- Gives a robot track's carriage a fixed face to measure from, so that the axis zero can be found again after a motor change.
- Place: under the carriage's deck. Datum: the deck's underside (z = 0) and its front edge (y = 0).
- A 700 mm gauge block, 35 x 9 mm in section, is held between this face and a milled face on the bed. That face spans z = -20 to -42 and looks along the travel; below it, the bed's block stands 1 mm proud.
- The measuring face belongs at y = 14, square to the travel.
- Along its path, the bed's parts stay at least 80 mm below the deck.
- Load: hand pressure only. The face must stay bare of paint.
- 40 a year.

The lug only has to be stiff, easy to weld and flat in one place. It is a block of S355 flat, 25 mm wide, 40 mm along the travel and 42 mm high, which brings its lower end level with the bottom of the bed's face.

Only the lowest 22 mm of the front is milled, 1 mm deep. That matches the height of the opposite face and leaves the rest as sawn. The step also shows the fitter where the gauge block belongs. The gauge block has to lie flat, 9 mm high and 35 mm across, since the step above this face and the one below the bed's face leave only 22 mm of height between them. It then overhangs the 25 mm wide face by 5 mm at each side, which still leaves it a firm seat.

The surface is oiled, since a coat of paint would shift the reading. Welding can move the lug by some tenths of a millimetre, so the face repeats a zero but does not define an exact distance by itself.

The model, in CadQuery:

```python
"""Datum lug. Its milled face lies on y = 0 (y = 14 in the brief) and its lower end on z = 0; the deck's underside is at z = 42."""

import cadquery as cq

BEAM_Z = 36.5
HE_120_C = (130, 123, 9.5, 16)
BEAM_H, FLANGE_W, WEB_T, FLANGE_T = HE_120_C
BEAM_TOP = CROSS_TOP = BEAM_Z + BEAM_H
RAIL_SEAT_T = 6
SEAT_STOCK = 2.5
RAIL_Z = BEAM_TOP + RAIL_SEAT_T - SEAT_STOCK
BLOCK_H = 70
MASTER_TOP = 264
GAUGE_FACE_H = 22
GAUGE_SKIM = 1
GAUGE_FACE_Z = MASTER_TOP - GAUGE_FACE_H
RISER_T = 45
RISER_SEAT = 1
BLOCK_TOP = RAIL_Z + BLOCK_H
DECK_Z = BLOCK_TOP + RISER_T - RISER_SEAT
DATUM_W, DATUM_L, DATUM_H = 25, 40, DECK_Z - GAUGE_FACE_Z

result = (
    cq.Workplane("YZ")
    .moveTo(0, 0)
    .lineTo(DATUM_L - GAUGE_SKIM, 0)
    .lineTo(DATUM_L - GAUGE_SKIM, DATUM_H)
    .lineTo(-GAUGE_SKIM, DATUM_H)
    .lineTo(-GAUGE_SKIM, GAUGE_FACE_H)
    .lineTo(0, GAUGE_FACE_H)
    .close()
    .extrude(DATUM_W / 2, both=True)
)
```
